Please design the piece that carries a glass code disc on the tail of a motor shaft. The disc's height above the shaft's shoulder sets the reading gap, and nobody is going to adjust it.

Measure from that shoulder, which is 11 across. The tail is 7.98 across and 8.7 long, with a flat 0.5 deep from 1.7 to its end. The disc is 32 x 1 with an 11 mm hole, and its front face belongs at 6.9. It is glued after being centred under a microscope, on a mandrel like the tail. A board begins at 9.7. Up to 1.7 the hole round the hub is 19 across.

The hub must be removable, must stay put at 5,000 rpm and up to 100 °C, and must keep its angle to the flat. 20,000 a year.

Everything depends on three surfaces being true to each other: bore, front face and disc seat. This is a turned part, and bore and disc seat are cut in one chucking. For the front face the hub is turned round and its disc seat held against a stop, so that the two faces come out parallel. 6061-T6 is light and cuts cleanly.

The front face stands on the shoulder and the disc seat is 6.9 mm above it, so the gap follows from one length. The bore is 8 mm, which leaves 0.02 mm of play on the tail. A disc spigot of 10.9 mm leaves 0.05 mm all round for centring and glue, and the seat is 2.5 mm wide. The spigot ends level with the tail at 8.7 mm, 1 mm short of the board.

An M3 set screw on the flat fixes both position and angle. It is set with a low-strength thread locker good for 150 °C, because warm aluminium grows more than the steel tail and eases the screw, which could then work loose. A hex key still undoes it. The 16 mm body gives it 4 mm of thread and still clears the 19 mm hole by 1.5 mm. The screw sits at 3.7 mm, within the flat and 1.7 mm below the disc's seat.

The part in build123d (millimetres):

```python
"""Encoder hub."""

from build123d import *

LEAD_IN = 0.4
TAIL_D = 8
TAIL_AT, TAIL_END = 69.8, 78.5
GLUE = 0.05
HUB_D, HUB_L = 16, 6.9
HUB_AT = TAIL_AT  # the hub stands square on the shaft's shoulder
HUB_SCREW_AT = 3.7
DISC_BORE = 11


def outline(corners, plane=Plane.XZ):
    """A closed sketch through corners (u, v) or (u, v, radius); on the XZ plane it is a half section to revolve."""
    with BuildSketch(plane) as sketch:
        Polygon(*[c[:2] for c in corners], align=None)
        for u, v, radius in (c for c in corners if len(c) == 3):
            fillet(sketch.vertices().sort_by_distance((u, v, 0))[0], radius)
    return sketch.sketch


def hub_steps():
    """The encoder hub's half outline as (radius, z), from its front face to its rear face."""
    r, spigot, length = HUB_D / 2, DISC_BORE / 2 - GLUE, TAIL_END - HUB_AT
    return [(r - LEAD_IN, 0), (r, LEAD_IN), (r, HUB_L), (spigot, HUB_L), (spigot, length - LEAD_IN), (spigot - LEAD_IN, length)]


bore, length = TAIL_D / 2, TAIL_END - HUB_AT
with BuildPart() as hub:
    revolve(outline([(bore, LEAD_IN), (bore + LEAD_IN, 0), *hub_steps(), (bore, length)]), Axis.Z)
    with BuildSketch(Plane.YZ):
        with Locations((0, HUB_SCREW_AT)):
            Circle(3 / 2)
    extrude(amount=HUB_D, mode=Mode.SUBTRACT)

result = hub.part
```
